- Fixed outer gear of a planetary stage in a prosthetic hand's cartridge.
- It meshes with three planets of 26 teeth, module 0.3, profile shift −0.6, 3 mm wide and 4.95 mm from the axis. The sun has seven teeth and the stage reduces 9.43:1.
- Seat: a ground steel bore of 20.00 mm with a wall just under 1 mm. The bore ends at a shoulder, so nothing over 6 mm across can pass through it.
- Measured from that shoulder, the planets run from 0.15 to 3.15 mm.
- It must not turn under 0.95 N m, in either direction.
- Greased; 2,000 a year.

The ratio fixes 59 teeth. They cannot be broached straight into the housing, because its shoulder blocks the tool. A separate ring lets the broach run right through.

The ring is turned from 42CrMo4, broached, and ground outside to 20.03 mm. At 3.2 mm long it covers the planets' whole width. The load is light, 0.95 N m / 8.85 mm / 3 = 36 N a planet, so the teeth stay unhardened and keep the broached shape.

The 0.03 mm interference alone holds the ring. With about 1 mm of steel on both sides of the joint the pressure is near 15 MPa. Over some 180 mm² at a friction of 0.1 and a 10 mm radius that resists 2.7 N m, nearly three times what is asked, without pins or keys.

The tooth tips are kept back to a 17.1 mm bore, which leaves about 0.25 mm to the planets' roots.

The part in build123d (millimetres):

```python
"""Toothed ring. z runs along the cartridge's axis from its input end; the housing's shoulder is at z = 13.4."""

import functools
import math
from build123d import *

RING_PRESS = 0.03
LEAD_IN = 0.3


def polar(radius, angle, centre=(0, 0)):
    return centre[0] + radius * math.cos(math.radians(angle)), centre[1] + radius * math.sin(math.radians(angle))


RING_GEAR = (0.3, 59, -0.6)
FINE_BACKLASH = 0.025


def tip_diameter(gear):
    module, teeth, shift = gear
    return module * (teeth + 2 + 2 * shift)


CARTRIDGE_L = 27
SEAT_D = 20
TEETH_Z = 13.4
TOOTHED_RING_END = 16.6
TOOTHED_RING_BORE = 16.5
TOOTHED_RING_PROFILE = [(SEAT_D + RING_PRESS, TEETH_Z, LEAD_IN), (SEAT_D + RING_PRESS, TOOTHED_RING_END), (TOOTHED_RING_BORE, TOOTHED_RING_END), (TOOTHED_RING_BORE, TEETH_Z)]


def chamfered(profile):
    """A profile's corners as (diameter, z), with its chamfers cut."""
    points = []
    for before, (d, z, *cut), after in zip([profile[-1], *profile], profile, [*profile[1:], profile[0]]):
        for other in (before, after) if cut else ():
            share = cut[0] / math.hypot((other[0] - d) / 2, other[1] - z)
            points.append((d + (other[0] - d) * share, z + (other[1] - z) * share))
        points += [] if cut else [(d, z)]
    return points


def half_section(profile):
    with BuildSketch(Plane.XZ) as section:
        Polygon(*[(d / 2, z) for d, z in chamfered(profile)], align=None)
    return section.sketch


@functools.cache
def toothed(gear, backlash, tip_d=None, root_d=None):
    """An involute spur gear of 20 degrees, with a tooth on +x."""
    module, teeth, shift = gear
    base = module * teeth / 2 * math.cos(math.radians(20))
    tip, root = (tip_d or tip_diameter(gear)) / 2, (root_d or module * (teeth - 2.5 + 2 * shift)) / 2
    start, edges = max(base, root), []
    radii, foot = [start + (tip - start) * share for share in (0, 0.06, 0.22, 0.55, 1)], half_tooth(gear, backlash, start)
    for k in range(teeth):
        at, pitch = 360 * k / teeth, 360 / teeth
        rise, fall = ([polar(r, at + side * half_tooth(gear, backlash, r)) for r in radii][::-side] for side in (-1, 1))
        floor = [polar(root, at + angle) for angle in (foot, pitch / 2, pitch - foot)]
        edges += [Edge.make_three_point_arc(*arc) for arc in (rise[:3], rise[2:], (rise[-1], polar(tip, at), fall[0]), fall[:3], fall[2:], floor)]
        edges += [Edge.make_line(fall[-1], floor[0]), Edge.make_line(floor[-1], polar(start, at + pitch - foot))] if root < start else []
    return Face(Wire(edges))


def half_tooth(gear, backlash, radius):
    """Half the angle that a tooth takes up at a radius."""
    module, teeth, shift = gear
    normal, involute = math.radians(20), lambda a: math.tan(a) - a
    here = math.acos(min(module * teeth / 2 * math.cos(normal) / radius, 1))
    return math.degrees((math.pi / 2 + 2 * shift * math.tan(normal) - backlash / module) / teeth + involute(normal) - involute(here))


UP = (0, 0, 1)


def ring_gaps():
    """The room inside the toothed ring, which has a tooth on +x."""
    module, teeth, shift = RING_GEAR
    return Rot(0, 0, 180 / teeth) * toothed(RING_GEAR, -FINE_BACKLASH, module * (teeth + 2.5 + 2 * shift), module * (teeth - 0.8 + 2 * shift))


with BuildPart() as ring:
    revolve(half_section(TOOTHED_RING_PROFILE), Axis.Z)
    extrude(ring_gaps(), amount=CARTRIDGE_L, dir=UP, mode=Mode.SUBTRACT)

result = ring.part
```
